Design the fixed core of a small outrunner motor that hangs under a drone's arm. Heights run from its mounting face toward the propeller. Behind that face lies a nylon floor 1.5 mm thick, with four 3.8 mm holes on a 12 mm circle, and behind the floor the arm. M2 screws come through the arm and reach to 3.3 mm; they must tighten on the arm, not on the nylon. A stator with an 8.64 mm bore sits from 4.9 to 10.4 mm, and its winding starts at 3.9 mm. Two 3 x 7 x 3 mm bearings lie at 2.6 to 5.6 and 7.6 to 10.6 mm. The rotor pushes toward the arm with 9.3 N, and the stator reacts 0.09 N m. Three wires enter from one side. Yearly need: 20,000.

Both bearings must share one axis, so the piece is turned from 7075-T6, and the flange outline, studs and screw holes are milled afterwards.

Four studs, 3.6 mm in diameter and 1.6 mm long, pass through the nylon floor to bear on the arm. If they were only as long as the floor is thick, a floor moulded 0.05 mm too thick would hold them off the arm, and the screws would tighten on the nylon. The longer studs leave the floor 0.1 mm of play and the screw tips 0.1 mm inside the flange. The M2 threads run through studs and flange, 4.9 mm in all. The flange ends at 3.3 mm, 0.6 mm short of the winding.

A 9.6 mm step stops the stator at 4.9 mm. It is bonded on the 8.6 mm tube, where 0.09 N m gives only 0.14 MPa of shear.

The bearing seats are 6.99 mm for a light press fit, under a 0.8 mm tube wall. Between them a shoulder with a 6 mm bore locates both bearings and takes the thrust. Four notches in the flange leave a way in for the wires.

The model, in build123d:

```python
"""Motor base."""

from math import cos, radians, sin
from build123d import *

M2 = 2
LEAD_IN = 0.3  # chamfer where one piece enters another
CUP_FLOOR = 1.5
MOUNT_CIRCLE = 12
BASE_T = 3.3
BASE_R = 8.5
BASE_NOTCH_AT = 8.9
BASE_NOTCH_R = 2.5
STUD_D = 3.6
STUD_L = CUP_FLOOR + 0.1  # longer than the floor is thick, so the screws tighten on the arm
TUBE_D, TUBE_H, TUBE_STEP_D, SHOULDER_D = 8.6, 10.6, 9.6, 6
BEARING_D = 7
BEARING_W = 3
BEARING_Z = 2.6
BEARING_SEAT = BEARING_D - 0.01
STACK_Z = 4.9
HANGING = (Align.CENTER, Align.CENTER, Align.MAX)


def polar(r, angle, centre=(0, 0)):
    return centre[0] + r * cos(radians(angle)), centre[1] + r * sin(radians(angle))


MOUNT_AT = [polar(MOUNT_CIRCLE / 2, 90 * k) for k in range(4)]


def sharp_corners(sketch):
    ends = [(edge @ t, (edge % t) * way) for edge in sketch.edges() for t, way in ((0, 1), (1, -1))]
    return [v for v in sketch.vertices() if sum((way for p, way in ends if (p - Vector(v)).length < 1e-4), Vector()).length > 0.03]


def turned(rows):
    """The half section of a round piece, from rows of radius, z."""
    with BuildSketch(Plane.XZ) as section:
        Polygon(*rows, align=None)
    return section.sketch


def base_outline():
    with BuildSketch() as flange:
        Circle(BASE_R)
        with PolarLocations(BASE_NOTCH_AT, 4, 45):
            Circle(BASE_NOTCH_R, mode=Mode.SUBTRACT)
        fillet(sharp_corners(flange), 1.5)
    return flange.face()


BASE_TUBE = [(TUBE_STEP_D / 2, BASE_T), (TUBE_STEP_D / 2, STACK_Z), (TUBE_D / 2, STACK_Z), (TUBE_D / 2, TUBE_H - 0.2), (TUBE_D / 2 - 0.2, TUBE_H)]
BASE_BORE = [(BEARING_D / 2 + LEAD_IN, -CUP_FLOOR), (BEARING_D / 2 + LEAD_IN, 0), (BEARING_SEAT / 2, LEAD_IN), (BEARING_SEAT / 2, BEARING_Z + BEARING_W), (SHOULDER_D / 2, BEARING_Z + BEARING_W),
             (SHOULDER_D / 2, TUBE_H - BEARING_W), (BEARING_SEAT / 2, TUBE_H - BEARING_W), (BEARING_SEAT / 2, TUBE_H - LEAD_IN), (BEARING_D / 2 + LEAD_IN, TUBE_H)]

with BuildPart() as base:
    extrude(base_outline(), BASE_T)
    revolve(turned([(0, BASE_T), *BASE_TUBE, (0, TUBE_H)]))
    revolve(turned([(0, -CUP_FLOOR), *BASE_BORE, (0, TUBE_H)]), mode=Mode.SUBTRACT)
    with Locations(*MOUNT_AT):
        Cylinder(STUD_D / 2, STUD_L, align=HANGING)
        Hole(M2 / 2)

result = base.part
```
